This plate joins the leaning head of a machine to its stand. The datum is the centre of the column's top, in the plate's own plane, with x to the right and y to the back.

Below, it sits on a steel column 100 mm square, centred on the datum. Above lies the head's aluminium base plate, 12 mm thick and flat, held by four M8 bolts with nuts underneath. The bolts are at (181, -50), (75, 56), (-130, 40) and (-130, -50). Two M6 screw heads, 10 mm across, stand 6 mm out of the base plate's underside at (-154, 50) and (-154, -85), and this plate must stay clear of them.

The head weighs about 48 kg, and its motor overhangs to the right. A person may push the head with 150 N, about 200 mm above the plate. The machine's working pull closes inside the head and doesn't arrive here.

Expect sap, dust and alcohol wipes. Quantity: 300 a year.

I weld it to the steel column, so mild steel is the simple choice: 12 mm plate, laser cut, drilled and powder coated after welding, with the bolt seats masked.

The outline follows the bolts. The main area runs from x = -148 to 85 and 71 mm to each side of the axis, which leaves at least 20 mm round the column for the weld. Only one bolt lies further right, so a strip 51 mm wide reaches out to it and the rest of that corner is left off. The left edge can't move out: the screw head at (-154, 50) reaches to x = -149, 1 mm from it.

The strip's root at x = 85 is the section to check. If the far bolt carried the whole head, 471 N at 96 mm gives 45 N·m. On 51 x 12 mm that is 37 MPa, far below yield.

The four holes are 9 mm, plain clearance for M8, and are drilled since they are smaller than the plate is thick. Outline corners are rounded to 3 mm, which helps the paint to cover them.

The model, in CadQuery:

```python
"""Mounting plate."""

import cadquery as cq

PLATE = 12
MOUNT_LEFT, MOUNT_RIGHT, MOUNT_END, MOUNT_Y, MOUNT_STEP = -148, 85, 208, 71, -20
STAND_BOLTS = [(181, -50), (75, 56), (-130, 40), (-130, -50)]
CLEAR = {4: 4.5, 5: 5.5, 6: 6.6, 8: 9}

result = (
    cq.Workplane("XY")
    .polyline([(MOUNT_LEFT, -MOUNT_Y), (MOUNT_END, -MOUNT_Y), (MOUNT_END, MOUNT_STEP), (MOUNT_RIGHT, MOUNT_STEP),
               (MOUNT_RIGHT, MOUNT_Y), (MOUNT_LEFT, MOUNT_Y)])
    .close()
    .extrude(PLATE)
    .edges("|Z")
    .fillet(3)
    .faces(">Z")
    .workplane(origin=(0, 0, PLATE))
    .pushPoints(STAND_BOLTS)
    .hole(CLEAR[8])
)
```
